Wall across the hull of a hybrid tracked carrier, between the electrics and the petrol engine.

- Datum: hull centre plane (y) and ground (z), seen from the engine.
- Hull walls at y ±280; belly plate at z 153; underside of the lift-out load floor at z 578.
- A 120 mm fan with a braking resistor hangs on the electrics side, centred at y 0, z 288. Its bore is 114, with four M5 screws at ±52.5. It blows toward the engine, and fingers must not reach it.
- Cables pass at y -243, z 435, 460 and 485; y -215, z 460 and 485; y 82, z 432; y 160 and 186, z 425. Their push-in grommets need 20 mm holes and sheet of at most 1.5 mm.
- No load but the fan and resistor, about 1 kg. Warm, oily air.
- 100 a year.

The wall separates rooms and carries about a kilogram, so mild steel is enough. The grommets set the thickness: 1.5 mm is the most that they grip, and I use all of it for stiffness.

One flat laser-cut sheet, 560 x 423 mm, fills the hull from belly to floor. Its top edge stops 2 mm short, so the floor can be laid without rubbing. It needs no folds, because it is welded to the hull along three edges and coated with it.

A fan opening cut as one circle would need a separate guard. I cut ten upright slots instead, each 8 mm wide at 11 mm pitch, their lengths following the fan's bore. They leave about 70% of the bore open. Slots of 8.5 mm would open three quarters of it, but wouldn't keep fingers from the fan: ISO 13857 asks for 80 mm of distance behind a slot of more than 8 and up to 10 mm, and the fan, behind the 28 mm deep resistor, lies only 29.5 to 67.5 mm from the wall's engine face. At 8 mm, 20 mm of distance is enough. Four 5.5 mm holes take the fan's screws, and eight 20 mm holes the grommets.

CAD program (CadQuery, mm):

```python
"""Bulkhead."""

import math
import cadquery as cq

CLEAR = {5: 5.5, 6: 6.6, 8: 9, 10: 11, 12: 13}
HULL_V = 280
BELLY_Z = 150
CROSS = 40
CROSS_X = (-175, 200)
TRAY_T = 3
SHELF_Z = 330
TRAY_Z = BELLY_Z + TRAY_T
BULKHEAD_X, FIREWALL_X, TANK_WALL_X, BULKHEAD_T, BULKHEAD_TOP = CROSS_X[0] + CROSS / 2, 170, 386, 1.5, 576
PAD_SQUEEZED = 4
TANK_Z = SHELF_Z + PAD_SQUEEZED
FAN_BORE = 114
FAN_Z = 288
FAN_SLOT, FAN_PITCH = 8, 11  # a wider slot would let a finger reach the fan
FAN_SCREWS = [(x, y) for x in (-52.5, 52.5) for y in (-52.5, 52.5)]
GROMMET_HOLE = 20
HEAVY_WAYS = {"plus": (-243, 435), "left minus": (-243, 460), "right minus": (-243, 485)}
LIGHT_WAYS = {"battery": (-215, 460), "auxiliary minus": (-215, 485)}
ENGINE_WAYS = {"engine": (82, 432), "generator plus": (160, 425), "generator minus": (186, 425)}
HOSE_Y, HOSE_Z = -240, (260, TANK_Z + 24)
BATTERY_WAYS = [("Large grommet", way) for way in HEAVY_WAYS.values()] + [("Small grommet", way) for way in LIGHT_WAYS.values()]
WALLS = {
    "Bulkhead": (BULKHEAD_X, BATTERY_WAYS + [("Small grommet", way) for way in ENGINE_WAYS.values()]),
    "Firewall": (FIREWALL_X, BATTERY_WAYS + [("Large grommet", (HOSE_Y, HOSE_Z[0]))]),
    "Tank wall": (TANK_WALL_X, [("Large grommet", (HOSE_Y, HOSE_Z[1]))]),
}


def partition(name, foot):
    """A wall across the hull with the holes for its grommets, drawn as seen from the tail: x is the carrier's y, y its z."""
    return (
        cq.Workplane("XY")
        .moveTo(0, (foot + BULKHEAD_TOP) / 2)
        .rect(2 * HULL_V, BULKHEAD_TOP - foot)
        .pushPoints([way for _, way in WALLS[name][1]])
        .circle(GROMMET_HOLE / 2)
        .extrude(BULKHEAD_T)
    )


fan = cq.Workplane("XY", origin=(0, FAN_Z, 0))
piece = partition("Bulkhead", TRAY_Z).cut(fan.pushPoints(FAN_SCREWS).circle(CLEAR[5] / 2).extrude(BULKHEAD_T))
for x in (FAN_PITCH * (k - 4.5) for k in range(10)):
    length = round(2 * math.sqrt((FAN_BORE / 2) ** 2 - x * x))
    slot = cq.Workplane("XY", origin=(x, FAN_Z, 0)).slot2D(length, FAN_SLOT, 90).extrude(BULKHEAD_T)
    piece = piece.cut(slot)

result = piece
```
